Design the fixed root of a six-axis welding arm that hangs from a steel plate. From the centre of the mounting face, the plate has M16 threads on a 230 mm square, two 10 mm dowels at (70, 128) and (−70, −128) mm, and a 180 mm cable hole. The other end seats the first joint's reducer on the same axis: 190 mm flange, 160 mm body, twelve M8 screws on a 175 mm circle. Its 100 mm square motor reaches 210 mm behind that seat, with sockets 70 mm from the axis. Three cable bushes for 24 mm holes sit side by side on the +x side at 32 mm pitch, 100 mm from the mounting face. The arm twists or tilts the part with up to 1.5 kN m. Spatter and dust surround it, and 20 a year are wanted.

The motor sets the height. It needs 210 mm behind the reducer's seat, so the body is 215 mm tall and the motor ends 5 mm inside the mounting face.

A closed, tapered drum round the motor suits sand casting at 20 a year, with a single core that opens at both ends. Grey iron is stiff and damps vibration. The wall is about 10 to 12 mm, as the iron needs to flow. Where it is thinnest, as a ring of 101 mm mean radius, it sees roughly 5 MPa from 1.5 kN m.

The seat end thickens to 30 mm for the 20 mm deep M8 threads. Its 160.05 mm bore centres the reducer and lets the motor pass. The foot is 290 mm square and 22 mm thick under the spot-faced bolt holes. One of its two dowel holes is round, with 0.02 mm play. The other is a slot, 10.02 mm wide and 11 mm long, that points at the first, so their pitch may be out by 0.5 mm. Were both round, their 292 mm pitch would have to match the plate's within 0.02 mm, which parts drilled apart can't be relied on to do.

Foot and seat carry 3 mm of stock and are milled. Four counterbored holes in the foot hold the casting on the mill's table.

The part in CadQuery (millimetres):

```python
"""Arm base, drawn standing on its mounting face at z = 0; in use it hangs, and +z points down."""

import math
import cadquery as cq

PITCH = {8: 1.25}
CLEAR = {16: 17.5}
PIN_PLAY = 0.02
FIT = 0.05
CYCLO_80 = dict(pcd=175, n=12, screw=8, body=160)
STOCK = 3  # on cast faces that are milled
BASE_FOOT, BASE_FOOT_T, BASE_BOLTS, BASE_H, BASE_R, BASE_WALL, BASE_LID, BASE_PORT = 290, 22, 230, 215, (118, 103), 10, 30, (24, 100)
BASE_PORT_YS = (-32, 0, 32)
PIN, BASE_PIN = (10, 30), (70, 128)  # dowels: diameter and length; place of one of the two
BASE_SLOT = 11  # length of the other dowel's slot, which points at the first
HOLDING = (6.6, 14, 9)
BASE_HOLDING = (264, 140)


def turned(*points, rounds):
    """Revolves a profile of (radius, z) about z."""
    profile = cq.Sketch().polygon([*points, points[0]])
    for k, radius in rounds.items():
        profile = profile.vertices(cq.selectors.NearestToPointSelector((*points[k], 0))).fillet(radius).reset()
    return cq.Workplane("XZ").placeSketch(profile).revolve(360, (0, 0, 0), (0, 1, 0))


PRINT = 30  # how far a core stands out of its casting


def reducer_seat(body, r, depth, thread):
    """Pilot bore and threads for a reducer's flange."""
    screw, pitch = r["screw"], PITCH[r["screw"]]
    circle = (r["pcd"] / 2, 180 / r["n"], 360, r["n"])
    # threads at their major diameter, with the tap drill's run-out below them
    return (
        body.copyWorkplane(cq.Workplane("XY", origin=(0, 0, BASE_H)))
        .hole(r["body"] + FIT, depth)
        .polarArray(*circle)
        .hole(screw, thread)
        .polarArray(*circle)
        .hole(round(screw - pitch, 1), thread + 3 * pitch)
    )


def holding_holes(depth):
    """Each counterbore ends in its drill's point."""
    bore, sink, deep = HOLDING
    tool = (
        cq.Workplane("XZ")
        .polyline([(0, 0), (sink / 2, 0), (sink / 2, deep), (bore / 2, deep + 0.3 * (sink - bore)), (bore / 2, depth), (0, depth)])
        .close()
        .revolve(360, (0, 0, 0), (0, 1, 0))
    )
    return cq.Workplane("XY").rarray(*BASE_HOLDING, 2, 2).eachpoint(tool.val())


def base_skin():
    foot = (
        cq.Workplane("XY", origin=(0, 0, -STOCK))
        .placeSketch(cq.Sketch().rect(BASE_FOOT, BASE_FOOT).vertices().fillet(30).reset())
        .extrude(BASE_FOOT_T + STOCK + 2, taper=2)
    )
    return foot.union(
        turned((0, 0), (BASE_R[0] + 6, 0), (BASE_R[0] + 6, BASE_FOOT_T + 2), (BASE_R[0], BASE_FOOT_T + 8),
               (BASE_R[1], BASE_H + STOCK), (0, BASE_H + STOCK), rounds={3: 8})
    )


def base_core():
    low, high, bore = BASE_R[0] - BASE_WALL, BASE_R[1] - BASE_WALL + 3, CYCLO_80["body"] / 2 - STOCK
    return turned((0, -STOCK - PRINT), (low - 2, -STOCK - PRINT), (low, -STOCK), (high, BASE_H - BASE_LID), (bore, BASE_H - BASE_LID),
                  (bore, BASE_H + STOCK), (bore - 2, BASE_H + STOCK + PRINT), (0, BASE_H + STOCK + PRINT), rounds={3: 8})


# the casting, milled on its foot and its top
base = (
    base_skin()
    .cut(base_core())
    .intersect(cq.Workplane("XY").box(2 * BASE_FOOT, 2 * BASE_FOOT, BASE_H, centered=(True, True, False)))
)
base = reducer_seat(base, CYCLO_80, BASE_LID + 1, 20)

# foot: bolts, holding screws and dowels
base = (
    base.copyWorkplane(cq.Workplane("XY", origin=(0, 0, BASE_FOOT_T + 2)))
    .rarray(BASE_BOLTS, BASE_BOLTS, 2, 2)
    .cboreHole(CLEAR[16], 32, 2)
    .pushPoints([BASE_PIN])
    .hole(PIN[0] + PIN_PLAY)
)
base = base.cut(holding_holes(BASE_FOOT_T + 2))
slot = (
    cq.Workplane("XY")
    .pushPoints([(-BASE_PIN[0], -BASE_PIN[1])])
    .slot2D(BASE_SLOT, PIN[0] + PIN_PLAY, math.degrees(math.atan2(BASE_PIN[1], BASE_PIN[0])))
    .extrude(BASE_FOOT_T + 2)
)
base = base.cut(slot)

# ports through the wall
ports = (
    cq.Workplane("YZ", origin=(BASE_R[0], 0, BASE_PORT[1]))
    .pushPoints([(y, 0) for y in BASE_PORT_YS])
    .circle(BASE_PORT[0] / 2)
    .extrude(-36)
)
result = base.cut(ports)
```
